Needed: 6,000 covers a year to protect a servo motor's encoder from splashed water and knocks, and to carry its cable receptacle on top. Distances run rearward from the rear shield's joint face. The shield offers a 99.9 mm spigot 5 mm high, four M4 threads on a 121 mm circle at 45° to the vertical, and two 3 mm pins at (±22, 71) mm standing 5 mm proud. Inside, the 48 mm encoder ends at 39 mm, and its lead loops round it out to a 42.1 mm radius at 34.5 mm. The receptacle is centred at 34 mm, on a seat 75 mm above the axis; it has a 51 mm square flange, M4 screws on a 40 mm square, a 30 mm spout and a ring gasket 40 mm across and 1.5 mm thick. A 1.5 mm flat gasket seals the joint. The cover may reach 86 mm back.

I die-cast the cover in A380, because one shot gives the 3.2 mm shell, the fins and the receptacle's seat. It is 61 mm long and narrows from 106 to 93 mm, which also lets it leave the die. At the lead loop the inside radius is about 46 mm, some 4 mm clear of the cable.

Fifteen fins stand on the cone every 18°, except where the 55 mm wide seat block rises.

A 1.2 mm rebate takes the flat gasket, and the metal rim outside it lands on the shield, except under the seat block, where the rebate runs out to the block's edges. The screws therefore cannot crush the gasket beyond 20%. The receptacle's ring gasket has a recess of the same depth. The receptacle's screws lie outside that ring, so their threads end blind in two thickened ribs. The pin holes are 3.4 mm, because the 100 mm bore does the centring and the pins only clock the cover.

CAD program (CadQuery, mm):

```python
"""Encoder cover."""

import cadquery as cq

PITCH = {3: 0.5, 4: 0.7, 5: 0.8, 6: 1.0}  # ISO metric coarse
CLEARANCE = {3: 3.4, 4: 4.5, 5: 5.5, 6: 6.6}
MOUTH = 0.3  # chamfer of a tapped hole
LEAD = 0.5  # lead-in of spigots and seats
STOCK = 0.6
FRAME = 180
COVER_L, COVER_R = 61, (53, 46.5)
FIN_PITCH, FIN_FIRST, FINS, FIN_T, FIN_R = 18, 144, 15, 4.4, 53.5
SEAT_Z, SEAT_W, SEAT_Y = 34, 55, 75
COVER_WALL, COVER_FLANGE_D, COVER_FLANGE_T, COVER_SPIGOT_D, COVER_SPIGOT_H = 3.2, 132, 5, 100, 5
COVER_PCD = 121
SEAT_RIB = (7.5, 8.1)
SEAT_TAP = 6.1
REBATE_D = 112
REBATE_W = 63
PIN_D, PIN_L, PIN_DEPTH, PINS = 3, 10, 5, [(-22, 71), (22, 71)]  # they hold the gasket's corners and clock the cover
GASKET_GAP = 1.2
SPOUT_HOLE = 33
RING_RECESS_D = 42
SHELL_SCREWS = 40


def outline(corners):
    """A closed sketch through corners (u, v) or (u, v, radius)."""
    points = [c[:2] for c in corners]
    sketch = cq.Sketch().polygon(points + points[:1])
    for corner in corners:
        if len(corner) == 3:
            nearest = cq.selectors.NearestToPointSelector((*corner[:2], 0))
            sketch = sketch.vertices(nearest).fillet(corner[2]).reset()
    return sketch


def revolved(corners):
    """A round shape, by the corners (r, z) of its half section, revolved about z."""
    return cq.Workplane("XZ").placeSketch(outline(corners)).revolve(360, (0, 0, 0), (0, 1, 0))


def drilled_depth(d, depth):
    """Full-diameter depth of the core hole under a blind thread."""
    return round(depth + 1.5 * PITCH[d] + 0.05, 2)


def tapped_hole(d, depth):
    """A blind thread down from z = 0, with its chamfer and flat-bottomed core hole."""
    core, bottom = (d - PITCH[d]) / 2, drilled_depth(d, depth)
    return revolved([(0, 0), (d / 2 + MOUTH, 0), (d / 2, -MOUTH), (d / 2, -depth), (core, -depth), (core, -bottom), (0, -bottom)])


COVER_CUT = [(REBATE_D / 2, 0), (REBATE_D / 2, GASKET_GAP), (COVER_SPIGOT_D / 2 + LEAD, GASKET_GAP), (COVER_SPIGOT_D / 2, GASKET_GAP + LEAD),
             (COVER_SPIGOT_D / 2, COVER_SPIGOT_H), (COVER_SPIGOT_D / 2 - 1.5, COVER_SPIGOT_H + 1.5)]


def seat_tunnel(inset=0.0):
    """Section of the room under the receptacle's seat, with a rib for the screws on each side."""
    wall, under, roof = SEAT_W / 2 - COVER_WALL - inset, SEAT_Y - SEAT_RIB[1] - inset, SEAT_Y - COVER_WALL - inset
    side = [(wall, 0), (wall, under, 1.8 - inset), (wall - SEAT_RIB[0], under, 1 + inset), (wall - SEAT_RIB[0], roof, 1.8 - inset)]
    return side + [(-c[0], *c[1:]) for c in side[::-1]]


def cover_room():
    mouth, end = COVER_SPIGOT_D / 2 - STOCK, COVER_L - COVER_WALL
    room = revolved([(0, -STOCK), (mouth + 0.2, -STOCK), (mouth - 0.2, COVER_FLANGE_T + 4), (COVER_R[1] - COVER_WALL + 0.4, end, 1.5), (0, end)])
    tunnel = (
        cq.Workplane("XY", origin=(0, 0, -STOCK))
        .placeSketch(outline(seat_tunnel()), outline(seat_tunnel(1.1)).moved(cq.Location((0, 0, end + STOCK))))
        .loft(ruled=True)
    )
    return room.union(tunnel)


def cover_casting():
    seat_l = SEAT_Y + STOCK + 0.6
    seat = (
        cq.Workplane("XY", origin=(0, seat_l / 2, -STOCK))
        .rect(SEAT_W, seat_l)
        .extrude(COVER_L + STOCK, taper=0.7)
        .faces(">Z")
        .edges("<X or >X")
        .fillet(2)
    )
    bell = revolved([(0, -STOCK), (COVER_FLANGE_D / 2, -STOCK), (COVER_FLANGE_D / 2 - 0.3, COVER_FLANGE_T, 0.8), (COVER_R[0], COVER_FLANGE_T, 1.5), (COVER_R[1], COVER_L), (0, COVER_L)])
    fins = (
        cq.Workplane("XY", origin=(0, 0, COVER_FLANGE_T - 1))
        .polarArray(FIN_R - 8, FIN_FIRST, FIN_PITCH, FINS, fill=False)
        .slot2D(16, FIN_T)
        .extrude(COVER_L - COVER_FLANGE_T + 1, taper=0.7)
    )
    return seat.union(bell).union(fins).cut(cover_room())


# the casting, machined flat at the flange and at the seat
machined = cq.Workplane("XY", origin=(0, SEAT_Y - FRAME / 2, 0)).box(FRAME, FRAME, FRAME, centered=(True, True, False))
cover = cover_casting().intersect(machined)

cover = cover.cut(revolved([(0, 0), *COVER_CUT, (0, COVER_CUT[-1][1])]))
cover = cover.cut(cq.Workplane("XY", origin=(0, FRAME / 4, 0)).box(REBATE_W, FRAME / 2, GASKET_GAP, centered=(True, True, False)))
cover = cover.cut(
    cq.Workplane("XY")
    .polarArray(COVER_PCD / 2, 45, 360, 4)
    .circle(CLEARANCE[4] / 2)
    .extrude(COVER_FLANGE_T + 1)
)

gasket_plane = cq.Plane(origin=(0, 0, GASKET_GAP), xDir=(1, 0, 0), normal=(0, 0, -1))
cover = (
    cover.copyWorkplane(cq.Workplane(gasket_plane))
    .pushPoints([(x, -y) for x, y in PINS])
    .cskHole(CLEARANCE[PIN_D], CLEARANCE[PIN_D] + 2 * MOUTH, 90, PIN_L - PIN_DEPTH)
)

seat_plane = cq.Plane(origin=(0, SEAT_Y, SEAT_Z), xDir=(1, 0, 0), normal=(0, 1, 0))
cover = cover.copyWorkplane(cq.Workplane(seat_plane)).cboreHole(SPOUT_HOLE, RING_RECESS_D, GASKET_GAP, 12)
screw_hole = tapped_hole(4, SEAT_TAP).val()
cover = (
    cover.copyWorkplane(cq.Workplane(seat_plane))
    .rarray(SHELL_SCREWS, SHELL_SCREWS, 2, 2)
    .cutEach(lambda loc: screw_hole.moved(loc), True)  # blind, because they lie outside the gasket
)

result = cover
```
